The last gear of a robot's wheel drive also has to carry the wheel. Peak torque is 0.6 N m, and the wheel bears 17 N.

Set zero at the outboard face of the bearings, outboard positive. Two 688 bearings with 8 mm bores lie from 0 to -5 and from -6.2 to -11.2 mm. The wheel's socket runs from -11.2 to -15.7 mm: 7.7 mm round with two flats 5.7 mm apart. A 2.6 mm thread-forming screw, 8 mm long, comes through the wheel from inboard.

An acetal pinion drives you from 19.2 mm away: module 0.8, 12 teeth, 20 degrees, shifted +0.3, between 5.2 and 10.4 mm. Its own larger wheel, between 1.2 and 5.2 mm, comes within 5.4 mm of your axis. The cover stops you at 10.6 mm. Greased, some hair and damp; 100,000 a year.

I mould gear and axle as one piece, so no joint between them has to carry 0.6 N m. It is nylon, to run against the acetal pinion. A distance of 19.2 mm at module 0.8 gives 36 teeth, shifted -0.3 to suit. The tooth load is 0.6 N m / 14.4 mm = 42 N, about 31 MPa at the root over a 4.8 mm face, and only on steps.

Behind the teeth the shaft is 9.6 mm, which passes the neighbouring wheel with 0.6 mm to spare and gives the first bearing a shoulder. The journal is moulded just under 8 mm, with six small ribs that crush into the bearing bores, so the fit does not hang on shrinkage.

The end has flats 5.6 mm apart. Taken as a 5.6 mm round bar, it sees 16 × 600 / (π × 5.6³) = 17 MPa. A 4.8 mm bore cores the shaft from the gear end, and the last 9.5 mm is left for the screw's pilot hole.

The model, in build123d:

```python
"""Axle gear. z = 0 is the outboard face of its teeth, 10.4 outboard of the bearings' outboard face, and z runs inboard."""

import math
from build123d import *

def polar(r, angle, at=(0, 0)):
    return at[0] + r * math.cos(math.radians(angle)), at[1] + r * math.sin(math.radians(angle))


THIN = 2.0
DRAFT = 0.6
LEAD_IN = 0.4
GATE_LOBE = (3, 1)  # on a gear's hub: across, and its middle beyond the hub; it keeps the gate off the thrust face
PILOT = {2.0: 1.6, 2.2: 1.75, 2.6: 2.05}  # holes for thread-forming screws
WHEEL_Y = 105.5
CASE_Y = 114.2
GEAR_Y = 117.4
GEAR_STACK = 9.2
WHEEL_STAGES = [(0.5, 12, 34, 84), (0.7, 12, 31, -20), (0.8, 12, 33, 45), (0.8, 12, 36, -8)]  # module, pinion, wheel, bearing of the pinion from the wheel
SHIFT = 0.3


def flat(edges):
    face = Face(Wire(edges))
    return face if face.normal_at().Z > 0 else Face(Wire([e.reversed() for e in reversed(edges)]))


def polygon(corners, r=0):
    """A closed outline through corners (x, y) or (x, y, radius)."""
    points, ends = [Vector(*c[:2]) for c in corners], []
    for k, (here, corner) in enumerate(zip(points, corners)):
        radius = corner[2] if len(corner) > 2 else r
        back, on = (points[k - 1] - here).normalized(), (points[(k + 1) % len(points)] - here).normalized()
        half = math.radians(back.get_angle(on)) / 2
        run = radius / math.tan(half)
        ends.append((here + back * run, here + (back + on).normalized() * (radius / math.sin(half) - radius) if radius else None, here + on * run))
    edges = []
    for (a, middle, b), following in zip(ends, ends[1:] + ends[:1]):
        edges += [Edge.make_three_point_arc(a, middle, b)] if middle is not None else []
        edges += [Edge.make_line(b, following[0])] if (b - following[0]).length > 1e-6 else []
    return flat(edges)


def rect(x0, x1, y0, y1, r=0):
    (x0, x1), (y0, y1) = sorted((x0, x1)), sorted((y0, y1))
    return polygon([(x0, y0), (x1, y0), (x1, y1), (x0, y1)], r)


def centred(at, length, width, r=0):
    return rect(at[0] - length / 2, at[0] + length / 2, at[1] - width / 2, at[1] + width / 2, r)


def disc(d, at=(0, 0)):
    return Face(Wire.make_circle(d / 2, Plane(origin=(*at, 0))))


def discs(d, points):
    return [disc(d, at) for at in points]


def ring(outer, inner, at=(0, 0)):
    return disc(outer, at) - disc(inner, at)


def teeth(module, count, shift):
    """An involute gear of 20 degrees with a tooth on +x, thinned for moulded backlash."""
    pitch, pressure = module * count / 2, math.radians(20)
    base, root, tip = pitch * math.cos(pressure), pitch + module * (shift - 1.25), pitch + module * (shift + 1)
    involute = lambda a: math.tan(a) - a
    half = lambda r: math.degrees((math.pi / 2 + 2 * shift * math.tan(pressure) - 0.09) / count + involute(pressure) - involute(math.acos(min(base / r, 1))))
    foot, edges = max(base, root), []
    flank = (foot, (foot + tip) / 2, tip)
    for k in range(count):
        at, following = 360 * k / count, 360 * (k + 1) / count
        rise = [Edge.make_line(polar(root, at - half(foot)), polar(foot, at - half(foot)))] if foot > root else []
        fall = [Edge.make_line(polar(foot, at + half(foot)), polar(root, at + half(foot)))] if foot > root else []
        edges += [*rise, Edge.make_three_point_arc(*(polar(r, at - half(r)) for r in flank)), Edge.make_line(polar(tip, at - half(tip)), polar(tip, at + half(tip)))]
        edges += [Edge.make_three_point_arc(*(polar(r, at + half(r)) for r in flank[::-1])), *fall,
            Edge.make_line(polar(root, at + half(foot)), polar(root, following - half(foot)))]
    return flat(edges)


def prism(sketch, z0, z1, draft=DRAFT, on=Plane.XY):
    """The sketch extruded from z0 to z1, its sides leaning in on the way by the draft."""
    solids = []
    for face in sketch.faces():
        solid = Solid.extrude(face.moved(Location((0, 0, z0))), (0, 0, z1 - z0))
        if draft:
            sides = [f for f in solid.faces() if abs(f.normal_at().Z) < 0.5]
            solid = solid.draft(sides, Plane(origin=(0, 0, z0), z_dir=(0, 0, math.copysign(1, z1 - z0))), draft)
        solids.append(solid.moved(on.location))
    return solids[0] if len(solids) == 1 else Compound(solids)


def box(x0, x1, y0, y1, z0, z1):
    return prism(rect(x0, x1, y0, y1), z0, z1, 0)


def turned(profile, at=(0, 0), arc=(0, 360)):
    """An outline of corners (r, z), or a sketch of one, revolved about an upright axis."""
    face = polygon(profile) if isinstance(profile, list) else profile
    return Solid.revolve(face.moved(Plane.XZ.location), arc[1] - arc[0], Axis.Z).moved(Location((*at, 0), (0, 0, arc[0])))


def pad(sketches, z0, z1, draft=DRAFT, on=Plane.XY, mode=Mode.ADD):
    add([prism(s, z0, z1, draft, on) for s in (sketches if isinstance(sketches, list) else [sketches])], mode=mode)


def pocket(sketches, mouth, floor, draft=DRAFT, on=Plane.XY):
    pad(sketches, mouth, floor, draft, on, Mode.SUBTRACT)


def pilots(screw, points, mouth, floor, on=Plane.XY):
    pocket(discs(PILOT[screw] + 0.05, points), mouth, floor, on=on)


def spigot(sketches, root, tip, draft=DRAFT, on=Plane.XY, lead=LEAD_IN):
    """A pad with a lead-in chamfer at its tip."""
    for sketch in sketches if isinstance(sketches, list) else [sketches]:
        solid = prism(sketch, root, tip, draft)
        add(solid.chamfer(lead, None, solid.faces().sort_by(Axis.Z)[-1 if tip > root else 0].edges()).moved(on.location))


def crush_ribs(section, at):
    """Six ribs of that section (r, z), each 1 wide."""
    return [(turned(section) & box(0, 20, -0.5, 0.5, -200, 200)).moved(Location((*at, 0), (0, 0, 60 * k))) for k in range(6)]


def journal(d, root, tip):
    """A drafted shaft with six ramped ribs that grip a bore of that diameter."""
    way = math.copysign(1, tip - root)
    pad(disc(d - 0.1), root, tip)
    add(crush_ribs([(d / 2 - 0.5, root), (d / 2 + 0.04, root), (d / 2 + 0.04, tip - way * 1.2), (d / 2 - 0.5, tip - way * 0.1)], (0, 0)))


CENTRE = [(0, 0)]
AXLE_HUB = 9.6


def gear_gate(hub):
    return -hub / 2 - GATE_LOBE[1], 0


def wheel_blank(stage, width, hub):
    module, _, count, _ = stage
    pad(teeth(module, count, -SHIFT), 0, width, 0)
    pocket(ring(module * (count - 3.1) - 2.8, hub) - disc(GATE_LOBE[0], gear_gate(hub)), 0, width - THIN, 0)


def two_flats(d, across):
    return disc(d) & centred((0, 0), d + 1, across)


AXLE_STEPS = [GEAR_Y + GEAR_STACK - y for y in (CASE_Y + THIN, WHEEL_Y - 0.5, WHEEL_Y - 4.9)]

shoulder, flats, tip = AXLE_STEPS
with BuildPart() as gear:
    wheel_blank(WHEEL_STAGES[3], 4.8, AXLE_HUB)
    pad(disc(AXLE_HUB), 4.8, shoulder)
    journal(8, shoulder, flats)  # bore of two 688 bearings
    spigot(two_flats(7.6, 5.6), flats, tip)
    pocket(disc(4.8), 0, tip - 9.5)
    pilots(2.6, CENTRE, tip, tip - 9.5)

result = gear.part
```
